The tilting block of a hollow robot wrist. Tilt axis J5 is y, tool axis J6 is x; they cross at the origin. Millimetres.
- It swings in a fork 136 wide. With J5 at zero, a 4 mm gauge pin goes through the fork's left side into the block, at x 0, z -46.
- Right: J5 reducer output, face y -50, pilot 60, eight M6 on 30, reachable only from the left; 5 mm pin at x 0, z 25.
- Left: stub axle, face y 60, pilot 60, four M4 on 51.
- Front: J6 reducer, face x 70, flange 108, pilot 90 and 20 long, six M4 on 99. End plate: face x 78, four M5 at y and z ±49.
- Pinion cartridge: bore 28 at y 40, face x 36, two M3 at y 31, z ±18.
- A 35 mm cable tube turns along J6; its seal is 42 across, from x 30.
- Mitre gears on y and the pinion's axis need a greased room, closed by a 42 mm cap.
- 20 kg tool; peaks 107 N m (J5), 47 N m (J6). 300 a year.

The block hangs at the end of the arm, so it is cast in A356, on one sand core along J6. Its cheeks are machined to y ±64, which leaves 4 mm to each side of the fork.

The J5 screws can only come from the left. So the mitre gears' room is bored 42 mm wide from that side: the eight heads, 40 mm across in all, pass through before the cap closes it. They clamp a 12 mm wall.

The two J5 pilots face opposite ways and can't be cut from one side. A 16 mm hole is therefore reamed right through with the stub's seat, and the reducer's pilot is centred on it.

From the front, stepped bores take the reducer, gear and seal in line. The reducer's pilot is 20 mm long; in a bore of the same depth it could touch bottom before the flange seats at x 70. The bore is therefore 20.5 mm deep, with its floor at x 49.5, which leaves a gap of 0.5 mm. Four ears carry the end plate outside the reducer's flange. One grease port feeds the mitre room and another drains the spur gears' room, so fresh grease must pass the pinion's bearings.

The model, in FreeCAD:

```python
"""Wrist body."""

import math
import FreeCAD as App
import Part
from FreeCAD import Vector

DRAFT, STOCK, LEAD_IN = 1.5, 3, 0.5  # the castings' small fillets are left to the pattern maker
PITCH = {3: 0.5, 4: 0.7, 5: 0.8, 6: 1, 8: 1.25, 10: 1.5, 12: 1.75, 14: 2, 16: 2}
CLEAR = {3: 3.4, 4: 4.5, 5: 5.5, 6: 6.6, 8: 9, 10: 11, 12: 13.5, 14: 15.5, 16: 17.5}
WAYS = {"+X": (1, 0, 0), "-X": (-1, 0, 0), "+Y": (0, 1, 0), "-Y": (0, -1, 0), "+Z": (0, 0, 1), "-Z": (0, 0, -1)}
CENTRE = (0, 0)


def tapped(way, face, places, m, length):
    return holes(way, face, places, m, length + math.ceil(3 * PITCH[m]), length)


def pin_holes(way, face, places, d, depth):
    """Blind, reamed H7."""
    return holes(way, face, places, d, depth)


def grease_port(way, face, places, depth):
    """M8 x 1, for a taper plug DIN 906, which tightens in the thread."""
    return holes(way, face, places, 8, depth, 12, fine=1)


def ring(circle, count, start=0, about=CENTRE):
    return polar(circle / 2, [start + 360 * k / count for k in range(count)], about)


def polar(r, angles, about=CENTRE):
    return [(about[0] + r * math.cos(math.radians(a)), about[1] + r * math.sin(math.radians(a))) for a in angles]


def grid(us, vs):
    return [(u, v) for u in us for v in vs]


def point(axis, level, place=CENTRE):
    u, v = place
    return Vector(*{"X": (level, u, v), "Y": (u, level, v), "Z": (u, v, level)}[axis[-1]])


def sign(way):
    return 1 if way[0] == "+" else -1


def rounded(u0, u1, v0, v1, r):
    return [(u1 - r, v0 + r, r), (u1 - r, v1 - r, r), (u0 + r, v1 - r, r), (u0 + r, v0 + r, r)]


def tangents(circles):
    """The outward normal of the line from each circle (u, v, r) to the next, anticlockwise; r < 0 is a hollow."""
    normals = []
    for (u, v, r), (u2, v2, r2) in zip(circles, circles[1:] + circles[:1]):
        a = math.atan2(v2 - v, u2 - u) - math.acos((r - r2) / math.hypot(u2 - u, v2 - v))
        normals.append(Vector(math.cos(a), math.sin(a), 0))
    return normals


def outline(axis, level, circles, inset=0.0):
    """Arcs and tangent lines round these circles, drawn `inset` further in."""
    if len(circles) == 1:
        u, v, r = circles[0]
        return Part.Wire(Part.makeCircle(r - inset, point(axis, level, (u, v)), point(axis, 1)))
    normals, arcs, edges = tangents(circles), [], []
    for (u, v, r), a, b in zip(circles, normals[-1:] + normals, normals):
        middle = Vector(b.y - a.y, a.x - b.x, 0).normalize() * math.copysign(1, r)
        arcs.append([point(axis, level, (u + n.x * (r - inset), v + n.y * (r - inset))) for n in (a, middle, b)])
    for arc, after in zip(arcs, arcs[1:] + arcs[:1]):
        edges += [Part.Arc(*arc).toShape(), Part.LineSegment(arc[2], after[0]).toShape()]
    return Part.Wire(edges)


def drafted(axis, circles, a, b, parting, angle=DRAFT):
    """A cast body from level a to b that narrows away from the parting (widens, with a negative angle)."""
    levels = sorted({a, b, min(max(parting, min(a, b)), max(a, b))})
    slope = math.tan(math.radians(angle))
    return Part.makeLoft([outline(axis, h, circles, abs(h - parting) * slope) for h in levels], True, True)


def prism(axis, circles, a, b):
    return Part.Face(outline(axis, a, circles)).extrude(point(axis, b - a))


def turned(profile, way, level=0, place=CENTRE, turn=0):
    """A profile of (diameter, height) revolved about an axis that points along `way`, with its seam at `turn` degrees."""
    points = [Vector(d / 2, 0, h) for d, h in profile]
    solid = Part.Face(Part.makePolygon(points + points[:1])).revolve(Vector(0, 0, 0), Vector(0, 0, 1), 360)
    rotation = App.Rotation(Vector(0, 0, 1), Vector(*WAYS[way])) * App.Rotation(Vector(0, 0, 1), turn)
    solid.Placement = App.Placement(point(way, level, place), rotation)
    return solid


def holes(way, face, places, d, depth, thread=0, fine=0):
    core = d - (fine or PITCH[d]) if 0 < thread < depth else d
    step = [(d, -thread), (core, -thread)] if core < d else []
    profile = [(0, 0), (d, 0), *step, (core, -depth), (0, -depth)]
    return [turned(profile, way, face, place) for place in places]


def seat(way, floor, height, size, places=(CENTRE,), fit=False, turn=0):
    if isinstance(size, list):
        return [prism(way, size, floor, floor + sign(way) * height)]
    mouth = [(size, height - LEAD_IN), (size + 2 * LEAD_IN, height)] if fit else [(size, height)]
    return [turned([(0, 0), (size, 0), *mouth, (0, height)], way, floor, place, turn) for place in places]


FORK_IN = 68
J5_BEARING = (60, 78, 10)
J5_ZERO_AT, J5_ZERO_PIN = (0, -46), 4  # with J5 at zero a gauge pin goes through the left tine into the wrist; at other times a plug shuts the hole
WRIST_HALF, CHEEK_R, WRIST_FACE, WRIST_BACK, EAR = FORK_IN - 4, 54, 78, 27, 49  # the fork's inner faces stay as cast, hence the gap
WRIST_FRONT = [c for y, z in ((EAR, -EAR), (EAR, EAR), (-EAR, EAR), (-EAR, -EAR)) for c in ((y, z, 10), (0, 0, 62))]
EAR_SCREWS = grid((-EAR, EAR), (-EAR, EAR))
J6_MODULE = 1
J6_GEAR_TEETH = 52
J6_PINION_TEETH = 28
J6_SHAFT_AT = (J6_MODULE * (J6_GEAR_TEETH + J6_PINION_TEETH) / 2, 0)
CARTRIDGE_D, CARTRIDGE_X, CARTRIDGE_SCREWS = 28, (22, 36, 38), grid([-9], (-18, 18))  # the pinion's bearings sit in it; its nose, seat and face, and its screws about its own axis
CARTRIDGE_FLANGE = [c for screw in CARTRIDGE_SCREWS for c in ((*screw, 4), (0, 0, 15.5))]
J6_CASE_D, J6_FLANGE_X, J6_CASE_BOLTS = 90, 70, ring(99, 6, 30)
J5_OUTPUT_D, J5_OUTPUT_Y, J5_OUTPUT_BOLTS, J5_DOWEL_AT, J5_HEADS_Y = 60, -50, ring(30, 8, 22.5), (0, 25), -38
STUB_BOLTS, STUB_Y, CHEEK_IN, CHAMBER_CAP = ring(51, 4, 45), WRIST_HALF - 4, 20, (42, 7)  # the J5 output's screws are driven through the mitre gears' chamber before it is capped
SPUR_PLUG_AT, SPUR_PLUG_Z = (45, -22), 62
WRIST_GREASE = grease_port("+Z", CHEEK_R, [(0, 53)], 36), grease_port("+Z", SPUR_PLUG_Z, [SPUR_PLUG_AT], 43)
WRIST_CUTS = dict(
    face=seat("+X", WRIST_FACE, STOCK + 2, rounded(-80, 80, -80, 80, 32)),
    flange=seat("+X", J6_FLANGE_X, 8, 109),
    pilot=seat("+X", 49.5, 20.5, J6_CASE_D, fit=True),  # 0.5 deeper than the reducer's pilot is long, so that the flange seats first
    gear=seat("+X", CARTRIDGE_X[1], 14, 66),
    seal=seat("+X", 30, 6, 42, fit=True),
    bore=seat("+X", WRIST_BACK - 3, 6, 37),
    pinion=seat("+X", CARTRIDGE_X[1], WRIST_FACE - CARTRIDGE_X[1], [(y + J6_SHAFT_AT[0], z, r + 0.6) for y, z, r in CARTRIDGE_FLANGE]),
    cartridge=seat("+X", 12, CARTRIDGE_X[1] - 12, CARTRIDGE_D, [J6_SHAFT_AT], fit=True),
    cartridge_screws=tapped("+X", CARTRIDGE_X[1], [(y + J6_SHAFT_AT[0], z) for y, z in CARTRIDGE_SCREWS], 3, 7),
    case_bolts=tapped("+X", J6_FLANGE_X, J6_CASE_BOLTS, 4, 9),
    ears=tapped("+X", WRIST_FACE, EAR_SCREWS, 5, 10),
    right=seat("-Y", -WRIST_HALF, STOCK + 2, rounded(-70, 100, -75, 75, 32)),
    cup=seat("-Y", J5_OUTPUT_Y - 4, WRIST_HALF + J5_OUTPUT_Y - 4, 78),
    j5_pilot=seat("-Y", J5_OUTPUT_Y, 4, J5_OUTPUT_D, fit=True),
    j5_bolts=holes("-Y", J5_OUTPUT_Y, J5_OUTPUT_BOLTS, CLEAR[6], J5_HEADS_Y - J5_OUTPUT_Y),
    j5_dowel=pin_holes("-Y", J5_OUTPUT_Y, [J5_DOWEL_AT], 5, 9),
    left=seat("+Y", WRIST_HALF, STOCK + 2, rounded(-70, 100, -75, 75, 32)),
    stub=seat("+Y", STUB_Y, 4, J5_BEARING[0], fit=True),
    chamber=seat("+Y", CHEEK_IN - 6, STUB_Y - CHEEK_IN + 6, CHAMBER_CAP[0], fit=True, turn=135),
    j5_heads=seat("+Y", J5_HEADS_Y, 12, 41, turn=135),
    datum=holes("+Y", J5_HEADS_Y, [CENTRE], 16, J5_HEADS_Y + WRIST_HALF + STOCK + 1),  # made with the stub's seat; the reducer's pilot is centred on it
    stub_bolts=tapped("+Y", STUB_Y, STUB_BOLTS, 4, 13),
    j5_zero=pin_holes("+Y", WRIST_HALF, [J5_ZERO_AT], J5_ZERO_PIN, 8),
)


def wrist_body():
    side = WRIST_HALF + STOCK
    plan = [(WRIST_FACE + STOCK - 3, 4 - side, 4), (WRIST_FACE + STOCK - 3, side - 4, 4), (-70, side - 4, 4), (-70, CHEEK_IN + 4, 4),
            (WRIST_BACK - 8, CHEEK_IN - 8, -8), (WRIST_BACK - 8, -26, -8), (-70, -38, 4), (-70, 4 - side, 4)]
    body = prism("Y", [(0, 0, CHEEK_R), (55, -38, 12), (44, 0, 24.5), (55, 38, 12)], -80, 80)
    front = prism("X", WRIST_FRONT, 40, 90).common(drafted("Z", rounded(42.5, 100, -80, 80, 3), -70, 70, 0))
    body = body.fuse(front).removeSplitter()
    body = body.fuse(drafted("Z", [(*SPUR_PLUG_AT, 9.5)], 0, SPUR_PLUG_Z, 0)).removeSplitter()
    return body.common(drafted("Z", plan, -70, 70, 0, angle=1.2))


def wrist_room():
    return turned([(0, -5), (30, -5), (30, 40), (58, 40), (58, 54), (82, 54), (82, WRIST_FACE + 28), (0, WRIST_FACE + 28)], "+X")


wrist = wrist_body().cut(wrist_room())
for cutters in (*WRIST_GREASE, *WRIST_CUTS.values()):
    wrist = wrist.cut(cutters)

result = wrist.removeSplitter()
Part.show(result)
```
